This is the load-bearing core of a surgical robot's forearm, inside a plastic cover. Datum: the forearm's roll axis, x from the root face, y away from the tool.

- Root: a shaft flange with a 28 mm spigot 3 mm long, four M5 screws on a 56 mm circle, a 4 mm pin at radius 24. Wiring comes through its 20 mm bore.
- Wrist axis at x = 393, along y: two 20 × 32 × 7 mm bearings, outer faces at y = -8 and 24. An encoder readhead sits at y = 16, 28.5 mm toward the root, on two M3 screws.
- Wrist motor at x = 81, 66 mm across, mounting face at y = 18, body toward -y: 26 mm spigot, four M3 on a 38 mm circle.
- A 3 mm lid will be bonded under it from x = 106 to 342, cut out round the motor, with six M3 screws.
- The cover is held by three M3 screws a side, at x = 81, 221 and 343, y = 10.
- The wrist's end stop is a 4 mm pin in the underside, 21 mm from the wrist axis toward the root.
- Cover's inside: ±50 mm wide at the root, ±37 mm at the wrist.
- Loads at the wrist: 60 N across, 10 N m twist.
- As light as practical; 300 a year.

Strength is easy. Where the narrow part begins, 60 N at 200 mm gives 12 N m, and the section there sees about 6 MPa. Twist and mass decide the shape.

It is therefore a shallow tray, 32 mm deep, milled from a 6061 block. Pockets from below leave a 6 mm top and 4 mm walls in the nose. Ribs stay between the pockets, and the underside is flat with M3 threads, ready for the lid that makes it a closed box from the motor to the wrist. Round the motor and behind it the tray stays open below, for the motor's body and the wiring. Most of the twist happens there: at the motor's middle the torsion constant is about 5900 mm⁴, against 190 000 in the closed nose, so 10 N m turns the hole's 68 mm by up to 0.25°, at about 10 MPa. Milling suits 300 a year and cuts the bearing seats accurately without a casting pattern.

The plan follows the cover: 78 mm wide round the motor, tapering to 48 mm at the wrist. The motor drops into a 68 mm hole against the 6 mm top, which is also its mounting plate. The root grows to a 60 mm square block for the M5 threads and spigot. Round the upper wrist bearing the top steps down 8 mm, which makes the readhead's seat.

CAD program (CadQuery, mm):

```python
"""Forearm spine. Here x runs from the elbow's axis, so the brief's root face, its x = 0, lies at x = 97; y is the same."""

import cadquery as cq

FOREARM = 490  # from the elbow's axis (J4) to the wrist's (J6), along the forearm

PITCH = {3: 0.5, 5: 0.8}
TIGHT = 0.005
DOWEL_PLAY = 0.02
LEAD = 0.4

# The J6 motor: its body's radius, mounting plate, pilot bore and the circle of its feet
MOTOR_R, MOTOR_PLATE, MOTOR_PILOT, MOTOR_FOOT_R = 33, 6, 26, 19
BEARING_OUTER, BEARING_WIDE = 32, 7  # 6804

SPINE_ROOT = 97
SPINE_LOW, SPINE_TOP, SPINE_HALF, SPINE_WIDE, ROOT_HALF, ROOT_END = -8, 24, 24, 39, 30, 116
J6_MOTOR_X = 178
J6_STOP_R = 21
J6_LEDGE = SPINE_TOP - 8
J6_LEDGE_X = 424
J6_BOSS_R = 19.5
READER_SCREWS = [(s * 9, FOREARM - 28.5 - 8) for s in (1, -1)]
FOREARM_COVER_SCREWS = [(318, 10), (440, 10)]
LID_SCREWS = [(x, s * z) for x, z in ((210, 29), (318, 12), (432, 12)) for s in (1, -1)]

UNDERSIDE = cq.Plane.named("XZ", origin=(0, SPINE_LOW, 0))  # points are (x, z)
ROOT = cq.Plane.named("ZY", origin=(SPINE_ROOT, 0, 0))  # points are (z, y)


def on(part, plane):
    return part.copyWorkplane(cq.Workplane(plane))


def tapped(part, plane, points, size, grip):
    """Threads that take `grip` of a screw."""
    pitch = PITCH[size]
    return on(part, plane).pushPoints(points).cboreHole(size - pitch, size, grip + 2 * pitch, grip + 4 * pitch)


# Plate and root block
spine = (
    cq.Workplane(UNDERSIDE)
    .moveTo(FOREARM, -SPINE_HALF)
    .threePointArc((FOREARM + SPINE_HALF, 0), (FOREARM, SPINE_HALF))
    .lineTo(290, SPINE_HALF)
    .lineTo(212, SPINE_WIDE)
    .lineTo(145, SPINE_WIDE)
    .lineTo(122, ROOT_HALF)
    .lineTo(SPINE_ROOT, ROOT_HALF)
    .lineTo(SPINE_ROOT, -ROOT_HALF)
    .lineTo(122, -ROOT_HALF)
    .lineTo(145, -SPINE_WIDE)
    .lineTo(212, -SPINE_WIDE)
    .lineTo(290, -SPINE_HALF)
    .close()
    .extrude(SPINE_LOW - SPINE_TOP)
)
spine = spine.edges("|Y").edges(cq.selectors.BoxSelector((119, -10, -45), (150, 30, 45))).fillet(20)
spine = spine.edges("|Y").edges(cq.selectors.BoxSelector((200, -10, -45), (300, 30, 45))).fillet(40)
spine = spine.union(
    cq.Workplane("XY")
    .box(ROOT_END - SPINE_ROOT, 2 * ROOT_HALF, 2 * ROOT_HALF, centered=(False, True, True))
    .translate((SPINE_ROOT, 0, 0))
)

# Pockets from below
deep = SPINE_TOP - SPINE_LOW - MOTOR_PLATE
for x0, x1, half in ((ROOT_END + 2, 160, 22), (325, J6_LEDGE_X - 6, 20)):
    spine = spine.cut(
        cq.Workplane(UNDERSIDE)
        .center((x0 + x1) / 2, 0)
        .rect(x1 - x0, 2 * half)
        .extrude(-deep)
        .edges("|Y")
        .fillet(8.5)
    )
spine = spine.cut(
    cq.Workplane(UNDERSIDE)
    .polyline([(217, 32), (290, 20), (311, 20), (311, -20), (290, -20), (217, -32)])
    .close()
    .extrude(-deep)
    .edges("|Y")
    .edges("not(<X or >X)")
    .fillet(20)
    .edges("|Y")
    .edges("<X or >X")
    .fillet(8.5)
)

# Motor: room for its body, pilot bore and sunk screw holes in the plate that carries it
spine = on(spine, UNDERSIDE).pushPoints([(J6_MOTOR_X, 0)]).hole(2 * MOTOR_R + 2, deep)
motor_back = cq.Plane.named("ZX", origin=(J6_MOTOR_X, SPINE_TOP, 0))
spine = on(spine, motor_back).pushPoints([(0, 0)]).hole(MOTOR_PILOT, MOTOR_PLATE)
spine = on(spine, motor_back).polarArray(MOTOR_FOOT_R, 45, 360, 4).cboreHole(3.4, 6, 3.3, MOTOR_PLATE)

# Ledge and boss at the wrist
spine = spine.cut(
    cq.Workplane("XY")
    .box(100, SPINE_TOP - J6_LEDGE + 1, 60, centered=(False, False, True))
    .translate((J6_LEDGE_X, J6_LEDGE, 0))
)
spine = spine.union(
    cq.Workplane("ZX", origin=(FOREARM, J6_LEDGE, 0)).circle(J6_BOSS_R).extrude(SPINE_TOP - J6_LEDGE)
)

# Wrist bore with a bearing seat and lead-in at each end
seat_r = BEARING_OUTER / 2 - TIGHT
spine = spine.cut(
    cq.Workplane("XY", origin=(FOREARM, 0, 0))
    .polyline(
        [
            (0, SPINE_LOW),
            (seat_r + LEAD, SPINE_LOW),
            (seat_r, SPINE_LOW + LEAD),
            (seat_r, SPINE_LOW + BEARING_WIDE),
            (14.5, SPINE_LOW + BEARING_WIDE),
            (14.5, SPINE_TOP - BEARING_WIDE),
            (seat_r, SPINE_TOP - BEARING_WIDE),
            (seat_r, SPINE_TOP - LEAD),
            (seat_r + LEAD, SPINE_TOP),
            (0, SPINE_TOP),
        ]
    )
    .close()
    .revolve(360, (0, 0, 0), (0, 1, 0))
)
spine = tapped(spine, cq.Plane.named("ZX", origin=(0, J6_LEDGE, 0)), READER_SCREWS, 3, 5.2)
spine = on(spine, UNDERSIDE).pushPoints([(FOREARM - J6_STOP_R, 0)]).hole(4, 8)

# Root: seat with a lead-in, cable bore, screws and dowel
spine = spine.cut(
    cq.Workplane("XY", origin=(SPINE_ROOT, 0, 0))
    .polyline([(0, 0), (0, 14 + LEAD), (LEAD, 14), (4, 14), (4, 10), (24, 10), (24, 0)])
    .close()
    .revolve(360, (0, 0, 0), (1, 0, 0))
)
spine = on(spine, ROOT).polarArray(28, 45, 360, 4).cboreHole(
    5 - PITCH[5], 5, 10.5 + 2 * PITCH[5], 10.5 + 4 * PITCH[5]
)
spine = on(spine, ROOT).pushPoints([(0, 24)]).hole(4 + DOWEL_PLAY, 8)

# Cover screws in both sides; those beside the motor go through the wall
spine = on(spine, cq.Plane.named("XY", origin=(0, 0, SPINE_WIDE))).pushPoints([(J6_MOTOR_X, 10)]).hole(3, 5.1)
spine = on(spine, cq.Plane.named("YX", origin=(0, 0, -SPINE_WIDE))).pushPoints([(10, J6_MOTOR_X)]).hole(3, 5.1)
spine = tapped(spine, cq.Plane.named("XY", origin=(0, 0, SPINE_HALF)), FOREARM_COVER_SCREWS, 3, 5.1)
spine = tapped(
    spine, cq.Plane.named("YX", origin=(0, 0, -SPINE_HALF)), [(y, x) for x, y in FOREARM_COVER_SCREWS], 3, 5.1
)
spine = tapped(spine, UNDERSIDE, LID_SCREWS, 3, 5.1)

result = spine
```
